- Cushions the rider's forearm on a wheelchair armrest, between a rigid tray below and a 1 mm skin drawn over it.
- Datum: the tray's inner floor, at its centre. The cavity is 47 x 335 mm with 21 mm corners, and its walls rise 7.5 mm.
- Two screw bosses, 11 mm in diameter and 9 mm high, stand on the long centre line, 113 mm ahead of and behind the datum.
- The skin tucks down between the foam and the tray wall.
- Padded height, skin included: 35 mm at most above the floor.
- The rider's hand closes over the front end when standing up, so the pad should fall away there. About 550 N then bears on it.
- Daily use indoors and out.
- 20,000 a year.

The pad must be soft, fill the tray and leave room for the skin. I mould it in flexible foam, because curved sides and a sloping nose would be slow to cut from a block.

The base is 43 x 331 mm. With 1 mm of skin all round, it drops into the 47 x 335 cavity with about 1 mm to spare on each side.

The foam is 30 mm thick, 31 with the skin, which is inside the 35 limit. The long sides and the rear round over within about 12 mm, so the forearm meets no edge. The front falls away over about 80 mm for the hand.

Two blind pockets, 10 mm deep and tapering from about 13 to 12 mm in diameter, clear the bosses all round and leave 1 mm over their tops. At least 15 mm of foam remains above them, so the rider shouldn't feel the screws.

The part in CadQuery (millimetres):

```python
"""Arm pad foam.

The origin is on the tray's underside, 2.5 mm below the datum on its inner floor, so the foam's base lies at z = 2.5.
"""

from math import cos, radians, sin
import cadquery as cq

ARM_PAD = (52, 340, 34, 24, 15, 100)
ARM_SCREWS = [(0, -113), (0, 113)]
TRAY_WALL = 2.5
BOSS_D = 11
BOSS_H = 11.5
COVER = 1


def polar(length, angle):
    return length * cos(radians(angle)), length * sin(radians(angle))


def cushion(size, inset):
    """A pad's shape above the floor of its tray: its sides and its nose, toward -y, are quarter ellipses."""
    width, length, height, round_, *runs = size
    sections = []
    for angle in range(0, 90, 20):
        out, up = polar(1, angle)
        side, nose = (TRAY_WALL + 1 + run - (run - inset) * out for run in runs)
        z = TRAY_WALL + (height - TRAY_WALL - inset) * up
        section = cq.Sketch().rect(width - 2 * side, length - side - nose).vertices().fillet(round_ - side)
        outline = section.reset().wires().val()
        sections.append(outline.moved(cq.Location(cq.Vector(0, (nose - side) / 2, z))))
    return cq.Workplane(obj=cq.Solid.makeLoft(sections))


size = ARM_PAD
screws = ARM_SCREWS

boss = cq.Solid.makeCone(BOSS_D / 2 + 1, BOSS_D / 2 + 0.5, BOSS_H + 1)
bosses = cq.Workplane("XY").pushPoints(screws).eachpoint(lambda loc: boss.moved(loc))

foam = cushion(size, COVER).cut(bosses)

result = foam
```
